We need a conductor from the negative pads of three ceramics to a central busbar, 450 A in all, 100,000 a year.

Heights count from the heat sink, x and y from the module's centre. Pads: z = 4.28, x = -24.5, 0 and 24.5, 6.7 mm wide, y = -4 to 5. Busbar: M6 screw at (0, 0), seat at z = 30.5, over a loose nut in a lid whose top is at 29. The lid comes down over the finished joints; its sleeve at y = -8.5 is 19.5 x 1.9 mm with a roof at z = 27 and a slot 15 mm wide above.

Two live bars lie below, between y = -5.75 and 1.6, with their top at z = 14.05. Their legs, 6 mm wide, stand at x = ±7.7, ±16.8 and ±32.2 from y = 3.6 outward, and their uprights begin at x = ±10.8 in the sleeve's plane. Gel reaches z = 18 and must cover the bar. Busbars pull with up to 100 N, and the solder must survive heat cycles.

The screw is central, so the current divides: one foot lies below the lug, and 150 A goes out to each side. A plain bar 7.35 mm wide and 1.5 mm thick, 11 mm², is enough both ways.

Its height is settled from both sides. Centred at z = 16.1, the bar clears the one below by 1.3 mm and lies 1.15 mm under the gel's surface. That makes the legs long, and with their U bends they yield when the housing grows. Each leg is 6 mm wide and ends in a 5.5 mm long foot.

The upright is 18.5 mm wide and leaves 1.55 mm to its neighbours. It is bonded in the sleeve, with shoulders 0.2 mm below the roof that pass most of a busbar's pull to the lid. The 14 mm lug goes up through the slot straight and is folded over the nut afterwards, at 1.5 mm radius so that the nickel doesn't craze. Its hole is 0.8 mm oblong for the fold's scatter. Half-hard copper, stamped in a progressive die.

The part in CadQuery (millimetres):

```python
"""Minus terminal."""

import cadquery as cq

PLATE_L = 106.4
PLATE_W = 61.4
PLATE_T = 3
FILM_T = 0.1
M6_HOLE = 6.4
PLATE_TOP = FILM_T + PLATE_T
WALL = 2
BLOCK_TOP = 29
ROOF_Z = BLOCK_TOP - WALL
GLUE_GAP = 0.2
BAR_T, BEND_R, CUT_R = 1.5, 1.2, 0.75
LUG_W, LUG_END, LUG_R, UPRIGHT_Y = 14, 7.5, 1.5, -8.5
LUG_SLOT = 0.8  # the hole is this much oblong, for the scatter of the fold
SHOULDER_W, SHOULDER_Z = 18.5, ROOF_Z - GLUE_GAP  # the upright is wider than its lug, and bears under the block's roof
FOOT_W, FOOT_L, LEG_Y, BAR_Z, BAR_PITCH = 6, 5.5, 4.35, 10.5, 2.8
BAR_NEAR, BAR_FAR, BAR_END = -5.75, 1.6, 1.5
MID_R = BEND_R + BAR_T / 2
FOLD_R = BAR_T  # the lug is folded after plating, which a tighter radius would craze
CERAMIC_T = 0.38
SUBSTRATE_PITCH = 24.5
FOIL_T = 0.3
SOLDER_T = 0.2
PAD_IN = 9
PAD_OUT = 22
CHIP_Y = (PAD_IN + PAD_OUT) / 2
ISLAND_TOP = PLATE_TOP + SOLDER_T + CERAMIC_T + 2 * FOIL_T
SOLE_Z = ISLAND_TOP + BAR_T / 2
SUBSTRATE_XS = (-SUBSTRATE_PITCH, 0, SUBSTRATE_PITCH)

# Three feet whose U bends take up expansion, a flat bar, an upright, and the lug that is folded over its nut.
bar_z = BAR_Z + 2 * BAR_PITCH
right = SUBSTRATE_PITCH + FOOT_W / 2 + BAR_END
lug_z = BLOCK_TOP + BAR_T / 2
half_t = BAR_T / 2
foot_y = LEG_Y - MID_R - FOOT_L

# side view of the strip, with sharp bends
strip = (
    cq.Workplane("YZ", origin=(-PLATE_L / 2, 0, 0))
    .polyline([
        (foot_y, SOLE_Z - half_t),
        (LEG_Y + half_t, SOLE_Z - half_t),
        (LEG_Y + half_t, bar_z + half_t),
        (UPRIGHT_Y + half_t, bar_z + half_t),
        (UPRIGHT_Y + half_t, lug_z - half_t),
        (LUG_END, lug_z - half_t),
        (LUG_END, lug_z + half_t),
        (UPRIGHT_Y - half_t, lug_z + half_t),
        (UPRIGHT_Y - half_t, bar_z - half_t),
        (LEG_Y - half_t, bar_z - half_t),
        (LEG_Y - half_t, SOLE_Z + half_t),
        (foot_y, SOLE_Z + half_t),
    ])
    .close()
    .extrude(PLATE_L)
)

# y and z of each bend, the direction to its inside, and its inner radius
bends = [
    (LEG_Y, SOLE_Z, -1, 1, BEND_R),
    (LEG_Y, bar_z, -1, -1, BEND_R),
    (UPRIGHT_Y, bar_z, 1, 1, BEND_R),
    (UPRIGHT_Y, lug_z, 1, -1, FOLD_R),
]
for y, z, dy, dz, radius in bends:
    inner = (0, y + dy * half_t, z + dz * half_t)
    outer = (0, y - dy * half_t, z - dz * half_t)
    strip = strip.edges(cq.selectors.NearestToPointSelector(inner)).fillet(radius)
    strip = strip.edges(cq.selectors.NearestToPointSelector(outer)).fillet(radius + BAR_T)

# seen from the front: feet and upright
front = (
    cq.Workplane("XZ", origin=(0, PLATE_W / 2, 0))
    .polyline([
        (SHOULDER_W / 2, bar_z),
        (SHOULDER_W / 2, SHOULDER_Z),
        (LUG_W / 2, SHOULDER_Z),
        (LUG_W / 2, lug_z + BAR_T),
        (-LUG_W / 2, lug_z + BAR_T),
        (-LUG_W / 2, SHOULDER_Z),
        (-SHOULDER_W / 2, SHOULDER_Z),
        (-SHOULDER_W / 2, bar_z),
    ])
    .close()
    .extrude(PLATE_W)
    .edges("|Y")
    .filter(lambda e: bar_z + MID_R < e.Center().z < BLOCK_TOP)
    .fillet(CUT_R)
)
bar_and_feet = (
    cq.Workplane("XZ", origin=(0, PLATE_W / 2, 0))
    .moveTo(0, bar_z)
    .rect(PLATE_L, 2 * BAR_T)
    .extrude(PLATE_W)
    .pushPoints([(x, bar_z / 2) for x in SUBSTRATE_XS])
    .rect(FOOT_W, bar_z)
    .extrude(PLATE_W)
)
strip = strip.intersect(front.union(bar_and_feet))

# seen from above: the scrap round the bar
blank = (
    cq.Workplane("XY", origin=(0, 0, bar_z - MID_R))
    .moveTo(0, (BAR_NEAR + BAR_FAR) / 2)
    .rect(2 * right, BAR_FAR - BAR_NEAR)
    .extrude(2 * MID_R)
    .moveTo(0, -CHIP_Y / 2)
    .rect(SHOULDER_W, CHIP_Y)
    .extrude(2 * MID_R)
    .pushPoints([(x, CHIP_Y / 2) for x in SUBSTRATE_XS])
    .rect(FOOT_W, CHIP_Y)
    .extrude(2 * MID_R)
    .edges("|Z")
    .filter(lambda e: abs(e.Center().x) < right - CUT_R)
    .fillet(CUT_R)
)
scrap = (
    cq.Workplane("XY", origin=(0, 0, bar_z - MID_R))
    .rect(PLATE_L, PLATE_W)
    .extrude(2 * MID_R)
    .cut(blank)
)
strip = strip.cut(scrap)

# corners of the feet and of the lug
strip = strip.edges("|Z").edges("<Z").fillet(CUT_R)
strip = strip.edges("|Z").edges(">Z").fillet(LUG_R)

lug_hole = (
    cq.Workplane("XY", origin=(0, 0, lug_z - BAR_T))
    .slot2D(LUG_SLOT + M6_HOLE, M6_HOLE, 90)
    .extrude(2 * BAR_T)
)
result = strip.cut(lug_hole)
```
